A drummer sits on this pad for hours, up to 1,250 N, while both thighs move to the pedals, so it must support the pelvis, keep the sitter from sliding back and press no edge into the thighs. It lies on a flat, stiff board and under a stretched 1 mm cover; with the post's axis as origin and y to the front, the cover's outer face has corners at (±172, −137), (±178, 8), (±85, 110) and (±39, 175) mm, rounded by 75, 50, 100 and 50 mm. The cover takes its form only from the pad, and 20,000 pads are needed a year.

The pad gives the seat its form, so it needs a repeatable double-curved top. Polyurethane foamed in a shut mould gives this without carving, and the mould's lid forms the flat underside.

The top is dished. Foam is 62 mm thick at 40 mm ahead of the axis and 67 mm at 50 mm behind it, and it rises further to the rear rim, which keeps the sitter from sliding back. The upper edge is rounded by 15 mm, so the thighs meet no corner.

The sides start 1.3 mm inside the cover's outer face: 1 mm for the cloth and 0.3 mm to pull it on. They lean in by 0.8° toward the top, which frees the pad from the mould.

The model, in CadQuery:

```python
"""Cushion. Heights are from the underside of the board, which is 15 mm thick, so the pad begins at z = 15."""

import cadquery as cq

DRAFT = 1
SEAT_CORNERS = [(172, -137, 75), (178, 8, 50), (85, 110, 100), (39, 175, 50)]  # x, y, radius of the right half
CROWN_X = (0, 95, 190)
CROWN = {-140: (107, 108, 110), -50: (83, 85, 94), 40: (78, 80, 79), 130: (78, 77, 63), 220: (74, 61, 54)}  # y: heights
TOP_EDGE = 16
COVER_T = 1
BOARD_T = 15


def seat_plan(inset):
    """The saddle from above, so far inside the cover's outer face."""
    corners = SEAT_CORNERS + [(-x, y, r) for x, y, r in reversed(SEAT_CORNERS)]
    outline = cq.Wire.makePolygon([cq.Vector(x, y, 0) for x, y, _ in corners], close=True)
    plan = cq.Face.makeFromWires(outline)
    for x, y, radius in corners:
        corner = min(plan.Vertices(), key=lambda v: (v.Center() - cq.Vector(x, y, 0)).Length)
        plan = plan.fillet2D(radius, [corner])
    return plan.outerWire().offset2D(-inset)[0]


def above_crown(drop):
    """All that lies above the seat's top, lowered by drop."""
    across = ((-1, 2), (-1, 1), (1, 0), (1, 1), (1, 2))
    rows = [[cq.Vector(side * CROWN_X[k], y, heights[k] - drop) for side, k in across] for y, heights in CROWN.items()]
    crown = cq.Face.makeSplineApprox(rows, minDeg=4, maxDeg=4)
    return cq.Workplane(obj=cq.Solid.extrudeLinear(crown, cq.Vector(0, 0, 150)))


inset = COVER_T + 0.3
drop = COVER_T
bottom = BOARD_T
taper = 0.8 * DRAFT

body = (
    cq.Workplane("XY")
    .add(seat_plan(inset).translate(cq.Vector(0, 0, bottom)))
    .toPending()
    .extrude(120 - bottom, taper=taper)
    .cut(above_crown(drop))
)

result = body.faces("%BSPLINE").edges().fillet(TOP_EDGE - drop)
```
